A drone's centre frame has two flat decks, each 2.5 mm thick, and this part keeps them apart.

- Distance between the decks' inner faces: 49 mm.
- Both decks have a 3.4 mm hole on the part's axis. Some of these holes are countersunk at 90°.
- At five places a thin wall's column, with a 6.6 mm bore, slips over the part.
- At eight places the flat side of a folding arm, 48 mm high, comes to rest against it. If the arm is unlocked with its motors running, it pushes with 43 N.
- The decks come off for repair, so the joint must stand repeated use.
- Needed: 1,300 a year.

Thirteen hundred plain round pieces a year suit bar turning, and aluminium 6061-T6 holds a thread through repeated repairs. The length is the deck gap, 49 mm.

A 6 mm diameter leaves 0.6 mm of play in the wall columns' bores. It is also stiff enough as an arm stop: 43 N spread over the length bends it with about 43 × 49 / 8 = 260 N mm, or 12 MPa.

Each end is tapped M3, 9 mm deep, to suit the decks' 3.4 mm holes. An M3 × 8 screw through a 2.5 mm deck reaches 5.5 mm in, so it never bottoms. Both ends are the same, so the part can't be fitted upside down. A 0.3 mm chamfer takes off the burr and helps the wall columns to slide on.

The part in CadQuery (millimetres):

```python
"""Frame spacer."""

import cadquery as cq

PITCH = {2: 0.4, 3: 0.5, 4: 0.7, 5: 0.8, 6: 1.0, 12: 0.75}
ARM_Z = 447
PLATE, THICK_PLATE = 2.5, 3
FRAME_GAP = 49
DECK_Z = ARM_Z - FRAME_GAP / 2  # upper face of the bottom plate
BELLY_Z = DECK_Z - PLATE
ROOF_Z = ARM_Z + FRAME_GAP / 2  # underside of the top plate
TOP_Z = ROOF_Z + PLATE
SPACER_D, TAP_DEPTH = 6, 9
PLATFORM_Z = 528.5
PLATFORM_POST_D = 7
TRAY_Z = 351
BAY_Z = TRAY_Z + THICK_PLATE
FLOOR_Z = 302.5
FLOOR_H = 12
POST_D = 8
POST_Z = FLOOR_Z + FLOOR_H
LID_Z = TRAY_Z - PLATE


def tapped(d, depth):
    """The room of a blind tapped hole, from z = 0 downward."""
    drill = cq.Workplane("XY").circle((d - PITCH[d]) / 2).extrude(-(depth + 3 * PITCH[d]))
    return cq.Workplane("XY").circle(d / 2).extrude(-depth).union(drill)


def post(d, length, thread):
    """A round spacer, tapped at both ends."""
    hole = tapped(thread, TAP_DEPTH)
    return (
        cq.Workplane("XY")
        .circle(d / 2)
        .extrude(length)
        .edges("%CIRCLE")
        .chamfer(0.3)
        .cut(hole.translate((0, 0, length)))
        .cut(hole.rotate((0, 0, 0), (1, 0, 0), 180))
    )


POSTS = {  # diameter, length, thread
    "frame": (SPACER_D, FRAME_GAP, 3), "platform": (PLATFORM_POST_D, PLATFORM_Z - TOP_Z, 3),
    "bay": (SPACER_D, BELLY_Z - BAY_Z, 3), "cage": (POST_D, LID_Z - POST_Z, 3)}

result = post(*POSTS["frame"])
```
